This gear turns the drive through a right angle in a toy-sized gearbox, and passes it on to an idler.

Heights are from the motor's axis. The gear runs on a fixed 2 mm steel pin that crosses that axis at right angles. The motor's pinion has 8 teeth of module 0.5, shift +0.5 and tip radius 2.7 mm, and spans 4.65 to 8.65 mm from the pin's axis. We want 3.25:1 there.

The idler's wheel has 36 teeth of module 0.5, shift -0.45, on a shaft 11.25 mm from the pin. It lies between heights -1.25 and 0.65, with a tip radius of 9.4 mm. We want 4:1. A fixed boss supports you at -5, and another gear on the pin begins at 1.2.

Stall torque on your gear is 5.4 N mm, speed about 3,250 rpm, greased. Make 40,000 a year.

Two ratios mean two sets of teeth on one hub: 26 crown teeth for the motor and a 9-tooth pinion for the idler. Moulding them as one piece in acetal keeps them aligned, and acetal runs well on steel.

The crown teeth face up from a 1.4 mm disc and occupy radii of 6.3 to 7.1 mm. Further in, the mesh nears the pinion's base circle. Further out the teeth become pointed; at 7.1 mm their tips are down to 0.15 mm. They end at -1.68, which keeps them 0.43 mm below the idler's wheel as it sweeps over.

The pinion rises from the disc to 1.1, past the idler's full width, and stops 0.1 mm short of the next gear. Its +0.45 shift matches the idler's and thickens so few teeth. The 2.1 mm bore leaves 0.7 mm of wall under the tooth roots. A 4 mm foot takes the crown teeth's thrust on the boss at a small radius, so friction stays low.

The part in CadQuery (millimetres):

```python
"""Crown gear."""

import math
import cadquery as cq

lead_in = 0.3
module, pressure_angle, backlash = 0.5, 20, 0.1


class Gear:
    def __init__(self, teeth, shift, addendum, dedendum, z0, z1, thinned=0):
        self.teeth, self.shift = teeth, shift
        self.addendum, self.dedendum = addendum, dedendum
        self.z0, self.z1 = z0, z1
        self.thinned = thinned


motor_pinion = Gear(8, 0.5, 0.9, 1.3, 0, 4)
crown_wheel = Gear(26, -0.5, 1.15, 1.2, -2.85, -1.68, backlash)
crown_pinion = Gear(9, 0.45, 0.95, 1.45, crown_wheel.z0, 1.1)
gear_bore = 2.1
crown_radii = (6.3, 7.1)
crown_r = 7.2
crown_disc = 1.4
crown_foot = -5


def polar(radius, angle):
    return radius * math.cos(angle), radius * math.sin(angle)


def involute(angle):
    return math.tan(angle) - angle


def half_tooth(gear, radius):
    """Half the angle that a tooth takes up at that radius."""
    alpha, pitch_r = math.radians(pressure_angle), module * gear.teeth / 2
    thickness = module * (math.pi / 2 + 2 * gear.shift * math.tan(alpha)) - gear.thinned
    return thickness / (2 * pitch_r) + involute(alpha) - involute(math.acos(min(1, pitch_r * math.cos(alpha) / radius)))


def around(shape, count):
    """Copies of the shape around the z axis, the first one in place."""
    return cq.Workplane("XY").polarArray(0, 0, 360, count).eachpoint(lambda loc: shape.moved(loc))


def spur_gear(gear):
    """Involute spur teeth from the gear's lower face up, the first one on +x."""
    pitch_r = module * gear.teeth / 2
    tip, root = pitch_r + module * (gear.shift + gear.addendum), pitch_r + module * (gear.shift - gear.dedendum)
    start = max(root, pitch_r * math.cos(math.radians(pressure_angle)))
    middle = (start + tip) / 2
    height = gear.z1 - gear.z0
    flank = lambda r, side: polar(r, side * half_tooth(gear, r))
    base = cq.Workplane("XY", origin=(0, 0, gear.z0))
    tooth = (
        base.moveTo(*flank(start, -1))
        .threePointArc(flank(middle, -1), flank(tip, -1))
        .lineTo(*flank(tip, 1))
        .threePointArc(flank(middle, 1), flank(start, 1))
        .lineTo(*flank(root - 0.2, 1))
        .lineTo(*flank(root - 0.2, -1))
        .close()
        .extrude(height)
    )
    return base.circle(root).extrude(height).union(around(tooth.val(), gear.teeth))


def crown_tooth_section(radius):
    """At each radius a crown tooth is the rack that rolls on the motor's pinion there."""
    rolling = radius * motor_pinion.teeth / crown_wheel.teeth
    slope = math.tan(math.acos(module * motor_pinion.teeth / 2 * math.cos(math.radians(pressure_angle)) / rolling))
    half = lambda z: rolling * (math.pi / motor_pinion.teeth - half_tooth(motor_pinion, rolling)) - crown_wheel.thinned / 2 - (z + rolling) * slope
    knee = crown_wheel.z0 + 0.25
    flank = [(half(knee), crown_wheel.z0 - 0.2), (half(knee), knee), (half(crown_wheel.z1), crown_wheel.z1)]
    outline = flank + [(-y, z) for y, z in reversed(flank)]
    return cq.Wire.makePolygon([cq.Vector(radius, y, z) for y, z in outline], close=True)


tooth = cq.Solid.makeLoft([crown_tooth_section(r) for r in crown_radii], True)
foot = cq.Workplane("XY", origin=(0, 0, crown_foot)).circle(2).extrude(crown_disc)
gear = (
    cq.Workplane("XY", origin=(0, 0, crown_wheel.z0 - crown_disc))
    .circle(crown_r)
    .extrude(crown_disc)
    .union(foot)
    .union(around(tooth, crown_wheel.teeth))
    .union(spur_gear(crown_pinion))
    .faces(">Z")
    .workplane(origin=(0, 0, crown_pinion.z1))
    .cskHole(gear_bore, gear_bore + 2 * lead_in, 90)
)

result = gear
```
